All heights are measured from the bottle's rim.

- Closes a reusable 50 mL glass bottle, tight upside down, and is turned by a gloved hand.
- Neck: GL32 thread, 31.7 × 4 mm, one start, right hand, from 5 to 15 mm below the rim.
- Mouth: bore 17 ± 0.2 mm, opened by a 45° cone from 1.8 mm below the rim to 20.6 mm at the rim.
- A plastic pouring ring covers the rim from 23.4 mm diameter outward; it is 28.6 mm across and stands 0.8 mm above the rim. Nothing may press on it.
- A glass bead on the neck begins 20.2 mm below the rim.
- Neighbouring bottles in a rack limit the diameter to 46 mm.
- Closing torque 2 N·m, at worst 2.8 N·m. Off within three turns.
- One turn back must vent steam at 121 °C with the cap still held. Use from −40 to 140 °C.
- Touches media, ethanol and bleach.
- 100,000 a year.

The bore varies by 0.4 mm in all, so the main seal has to flex. A thin plug, 17.3 mm across and tapering from 0.8 to 0.5 mm, hangs 4.4 mm from the roof and reaches 2.9 mm below the rim. It is 0.1 to 0.5 mm tight over the bore's range.

A second ring, 22 mm across and 0.8 mm wide, lands on the bare rim inside the pouring ring. It stops the cap and takes about 370 N at 2.8 N·m, or 6.7 MPa. The roof stays 0.7 mm above the pouring ring.

The thread engages for 2.5 turns. One turn back lifts the plug 1.1 mm clear of the rim, with 1.5 turns still holding.

Polypropylene bears the steam and the chemicals. One unscrewing core moulds thread, seat and plug, so no seam crosses a seal. Outside, 28 rounded, drafted ribs give grip, and the flange's edge is 42.2 mm across.

Plug drag, and the cold seal in the largest bores, need testing.

CAD program (CadQuery, mm):

```python
"""Cap, drawn roof up with its foot at z = 0; shut, the bottle's rim is at z = 20.

height, thread_top, thread_foot, rim_z and cap_z are measured up from the bottle's base.
"""

from math import radians, tan
import cadquery as cq

height = 91
blend_r = 0.3
thread_d, pitch, turns = 32, 4, 2.5
thread_top = 82
thread_foot = thread_top - turns * pitch
rim_z = 87
cap_d, cap_h, cap_edge_r, draft = 37.8, 24, 1, 0.5
flange_d, flange_h, flange_r = 41.4, 4, 1.5
edge_d, edge_h = 42.2, 0.6
ribs, ribs_d, rib_r, rib_h, rib_top_r, rib_root_r = 28, 39.8, 1.8, 23.8, 1.4, 0.7
roof, roof_r, inner_draft = 2.5, 1, 2
lead_in_d, lead_in_h = 34.6, 3
plug_d, plug_h, plug_root, plug_tip, plug_r = 17.3, 4.4, 0.8, 0.5, 0.3
seat_d, seat_w = 22, 0.8
cap_z = height - cap_h


def lean(rise, angle=inner_draft):
    """What a drafted wall loses over its rise."""
    return rise * tan(radians(angle))


def revolved(corners):
    """A solid turned about Z from corners (r, z), rounded where they are (r, z, radius)."""
    points = [c[:2] for c in corners]
    section = cq.Sketch().polygon(points + points[:1])
    for r, z, radius in (c for c in corners if len(c) == 3):
        section = section.reset().vertices(cq.selectors.NearestToPointSelector((r, z, 0))).fillet(radius)
    return cq.Workplane("XZ").placeSketch(section.reset()).revolve(360, (0, 0, 0), (0, 1, 0))


ceiling, seat_z = cap_h - roof, rim_z - cap_z
seat_out, seat_in, seat_lean = (seat_d + seat_w) / 2, (seat_d - seat_w) / 2, lean(ceiling - seat_z)
cap_cup = [(0, edge_h), (cap_d / 2, edge_h), (cap_d / 2 - lean(cap_h, draft), cap_h, cap_edge_r), (0, cap_h)]
cap_flange = [
    (0, 0), (edge_d / 2, 0), (edge_d / 2, edge_h / 2), (flange_d / 2, edge_h),  # edge at the foot
    (flange_d / 2 - lean(flange_h, draft), flange_h, flange_r), (0, flange_h)]
cap_rib = [(0, edge_h), (rib_r, edge_h), (rib_r - lean(rib_h, draft), rib_h, rib_top_r), (0, rib_h)]
cap_room = [
    (0, 0), (lead_in_d / 2, 0), (lead_in_d / 2 - lean(lead_in_h), lead_in_h),  # lead-in
    (thread_d / 2, thread_foot - cap_z), (thread_d / 2, ceiling, roof_r),  # GL32 cap
    (seat_out + seat_lean, ceiling, blend_r), (seat_out, seat_z),  # seat
    (seat_in, seat_z), (seat_in - seat_lean, ceiling, blend_r),
    (plug_d / 2 + lean(plug_h, draft), ceiling, blend_r), (plug_d / 2, ceiling - plug_h, plug_r),  # plug
    (plug_d / 2 - plug_tip, ceiling - plug_h), (plug_d / 2 - plug_root, ceiling, roof_r), (0, ceiling)]

# grip
rib = revolved(cap_rib).val()
grip = (
    cq.Workplane("XY")
    .polarArray(ribs_d / 2 - rib_r, 180 / ribs, 360, ribs)
    .eachpoint(lambda loc: rib.moved(loc))
)
cap = revolved(cap_cup).union(grip)
cap = (
    cap.edges()
    .filter(lambda edge: edge.geomType() != "LINE" and edge.BoundingBox().zlen > cap_h / 2)
    .fillet(rib_root_r)
)

cap = cap.union(revolved(cap_flange)).cut(revolved(cap_room))

result = cap
```
